A cable harness winds round a robot's elbow and must be held where it arrives. Datum: midway between two M5 threads in a flat seat on the elbow. They lie 24 mm apart along y; z points off the seat.
- The harness is 30 mm thick. Its axis runs parallel to y, at x 32 and z 132, and is gripped at y −36.
- A grooved block presses it against this part. The block is 20 mm wide along y and 58 mm high. Its flat side lies at x 17, with two M5 threads 44 mm apart in height.
- The harness may tug with 50 N in any direction as the elbow swings.
- 100 a year, in a wet and warm place.

The grip point stands 132 mm off the seat and to one side, so I use an angle: a short foot under the two screws and a tall leg that leans over to y −36. Both come from one laser-cut blank with a single bend.

The worst tug pushes the leg along x, its thin way. That puts 50 N × 132 mm = 6.6 N m on the foot, where the screw holes leave 29 mm of its width. With 3 mm of steel the stress is 150 MPa, comfortable for S355. With 2 mm it would be about 340 MPa, too much for a load that repeats with every cycle.

The leg is 162 mm high and narrows to 26 mm at the top, where the block's upper screw sits. All four holes are 5.5 mm. Tumbling takes the sharp edges off before painting, since the harness rubs close by.

The part in build123d (millimetres):

```python
"""Elbow clamp."""

import math
from typing import NamedTuple
from build123d import *

PITCH = {3: 0.5, 4: 0.7, 5: 0.8, 6: 1, 8: 1.25, 10: 1.5, 12: 1.75, 16: 2}
TAP_DRILL = {3: 2.5, 4: 3.3, 5: 4.2, 6: 5, 8: 6.8, 10: 8.5, 12: 10.2, 16: 14}
CLEAR = {3: 3.4, 4: 4.5, 5: 5.5, 6: 6.6, 8: 9, 10: 11, 12: 13.5, 16: 17.5}
SINK = {3: 6.5, 4: 8, 5: 10, 6: 11, 8: 15, 10: 18, 12: 20, 16: 26}
DRILL_POINT = 140
WAYS = {"+X": (1, 0, 0), "-X": (-1, 0, 0), "+Y": (0, 1, 0), "-Y": (0, -1, 0), "+Z": (0, 0, 1), "-Z": (0, 0, -1)}


def side(way, x=0, y=0, z=0):
    """The plane through a point that looks along an axis."""
    return Plane((x, y, z), x_dir=WAYS["+Y" if "X" in way else "+X"], z_dir=WAYS[way])


def polar(r, angle):
    return r * math.cos(math.radians(angle)), r * math.sin(math.radians(angle))


def circle_of(count, d, first=0):
    return [polar(d / 2, first + 360 * k / count) for k in range(count)]


def outline(points, plane=Plane.XY):
    """A sketch through (x, y) corners; a third number rounds that corner."""
    with BuildSketch(plane) as sketch:
        Polygon(*[p[:2] for p in points], align=None)
        for x, y, r in (p for p in points if len(p) == 3):
            fillet(sketch.vertices().sort_by_distance((x, y, 0))[0], r)
    face = sketch.sketch.face()
    return face if face.normal_at().dot(plane.z_dir) > 0 else -face


def turned(points, plane=Plane.XY, mode=Mode.ADD):
    """Revolves (radius, height) corners about the plane's normal."""
    revolve(outline(points, Plane(plane.origin, x_dir=plane.x_dir, z_dir=-plane.y_dir)), Axis(plane.origin, plane.z_dir), mode=mode)


class Holes(NamedTuple):
    """Like holes under the plane: "drilled", "tapped" (d is the thread, fine its pitch if not coarse) or "reamed"; sink is a counterbore's diameter and depth."""
    plane: Plane
    points: list
    d: float
    depth: float
    kind: str = "drilled"
    through: bool = True
    sink: tuple = (0, 0)
    above: float = 0.01
    fine: float = 0

    @property
    def pitch(self):
        return self.fine or PITCH.get(self.d, 0)

    @property
    def drilled_depth(self):
        return self.depth + (0 if self.through else 2 * self.pitch if self.kind == "tapped" else 1 if self.kind == "reamed" else 0)

    @property
    def drill_d(self):
        return self.d - self.fine if self.fine else TAP_DRILL[self.d] if self.kind == "tapped" else self.d - 0.2 if self.kind == "reamed" else self.d

    def seats(self):
        return [self.plane.location * Pos(x, y, -self.sink[1]) for x, y in self.points]

    def cut(self):
        r, core, deep = self.d / 2, self.drill_d / 2, self.drilled_depth
        foot = [(0, -deep), (r, -deep)]
        if not self.through:
            step = [(core, -self.depth), (r, -self.depth)] if core < r else []
            foot = [(0, -deep - core / math.tan(math.radians(DRILL_POINT / 2))), (core, -deep), *step]
        wide, sunk = self.sink
        mouth = [(r, -sunk), (wide / 2, -sunk), (wide / 2, self.above)] if wide else [(r, self.above)]
        with BuildPart() as tool:
            turned([*foot, *mouth, (0, self.above)])
        return [self.plane.location * Pos(x, y) * tool.part for x, y in self.points]

    def threads(self):
        at = self.plane.from_local_coords
        return [{"male": False, "d": self.d, "pitch": self.pitch, "from": list(at((x, y, -self.sink[1]))), "to": list(at((x, y, -self.depth)))}
                for x, y in self.points if self.kind == "tapped"]


def clearance(plane, points, m, depth, sunk=None, **more):
    return Holes(plane, points, CLEAR[m], depth, sink=(0, 0) if sunk is None else (SINK[m], sunk), **more)


def machine(features):
    for feature in features:
        add(feature.cut(), mode=Mode.SUBTRACT)


CLAMP_PITCH = 24
CLAMP_T = 3
CLAMP_R = 3
CLAMP_W = 40
ELBOW_CLAMP_BACK, ELBOW_CLAMP_X, ELBOW_SADDLE_AT = 8, 14, (-36, 132)
ELBOW_CLAMP_LEG = [(CLAMP_W / 2, 50), (-22, 162, 5), (-48, 162, 5), (-48, 100), (-CLAMP_W / 2, 30)]
ELBOW_TAB = side("-X", ELBOW_CLAMP_X + CLAMP_T, *ELBOW_SADDLE_AT)
SADDLE_POINTS = circle_of(2, 44, 90)
CLAMP_HOLES = clearance(side("+Z", z=CLAMP_T), circle_of(2, CLAMP_PITCH, 90), 5, CLAMP_T)
TAB_HOLES = clearance(side("+Z", z=CLAMP_T), SADDLE_POINTS, 5, CLAMP_T)

t, r, x, knee = CLAMP_T, CLAMP_R, ELBOW_CLAMP_X, 10
with BuildPart() as clamp:
    extrude(outline([(-ELBOW_CLAMP_BACK, 0), (x + t, 0, r + t), (x + t, knee), (x, knee), (x, t, r), (-ELBOW_CLAMP_BACK, t)], side("-Y")), CLAMP_W / 2, both=True)
    extrude(outline([(-CLAMP_W / 2, knee), (CLAMP_W / 2, knee), *ELBOW_CLAMP_LEG], side("+X", x)), t)
    machine([CLAMP_HOLES, TAB_HOLES._replace(plane=ELBOW_TAB.offset(t))])

result = clamp.part
```
